A crank grip turns freely on this piece, which stands on the flange of a hose reel and takes 150 N across the middle of the grip when the hose snags. The grip is 85 mm long with a 15 mm bore, widened to 20 mm over the last 6 mm at its free end, and it must neither come off nor bind. At the flange the piece stands on a 24 mm washer, from which an M8 screw with thread locker reaches out 10.9 mm, and it has to be held against turning from the free end; wet hands and daily washdown, 1,500 a year.

The grip must be captive yet loose, so the spindle is a shaft with a head that sits in the grip's recess. The shaft is 14.7 mm, which leaves 0.3 mm in the bore, and 80 mm long. The grip's inner shoulder comes at 79 mm, so it has 1 mm of end play. The head, 19.7 by 5 mm, stays within the grip's end and cannot catch a hand.

The foot is tapped M8, 14 mm deep, so the screw clamps before it bottoms. That hollow end is the weakest section: 150 N × 42.5 mm over 285 mm³ gives 22 MPa.

An 8 mm hexagon socket, 5 mm deep, takes a key while the screw is tightened. It is broached over an 8.2 mm pilot hole that runs deeper, to leave room for chips. The material is 303 bar, turned and passivated, since nothing here is welded.

The model, in CadQuery:

```python
"""Spindle."""

from math import cos, radians, tan
import cadquery as cq

M8_D, M8_DRILL = 8, 6.8
EDGE = 0.5
GRIP_L = 85
GRIP_RECESS_L = 6
GRIP_PLAY = 1
SPINDLE_D, SPINDLE_HEAD_D, SPINDLE_HEAD_L, SPINDLE_TAPPED, SPINDLE_DRILLED = 14.7, 19.7, 5, 14, 18
SOCKET_AF, SOCKET_L, SOCKET_DRILL, SOCKET_DRILLED = 8, 5, 8.2, 6.5  # for an ISO 2936 key
SPINDLE_L = GRIP_L - GRIP_RECESS_L + GRIP_PLAY


def drilled(d, depth):
    """A blind hole up from the origin, with the drill's point."""
    tip = depth + d / 2 / tan(radians(59))
    return (
        cq.Workplane("XZ")
        .polyline([(0, 0), (d / 2, 0), (d / 2, depth), (0, tip)])
        .close()
        .revolve(360, (0, 0), (0, 1))
    )


top = SPINDLE_L + SPINDLE_HEAD_L
spindle = (
    cq.Workplane("XY")
    .circle(SPINDLE_D / 2)
    .extrude(SPINDLE_L)
    .union(cq.Workplane("XY", origin=(0, 0, SPINDLE_L)).circle(SPINDLE_HEAD_D / 2).extrude(SPINDLE_HEAD_L))
    .faces("<Z or >Z")
    .edges()
    .chamfer(EDGE)
)

tapped = drilled(M8_DRILL, SPINDLE_DRILLED).union(
    cq.Workplane("XY").circle(M8_D / 2).extrude(SPINDLE_TAPPED)
)
socket_drill = drilled(SOCKET_DRILL, SOCKET_DRILLED).mirror("XY").translate((0, 0, top))
hexagon = (
    cq.Workplane("XY", origin=(0, 0, top - SOCKET_L))
    .polygon(6, SOCKET_AF / cos(radians(30)))
    .extrude(SOCKET_L)
)

result = spindle.cut(tapped).cut(socket_drill).cut(hexagon)
```
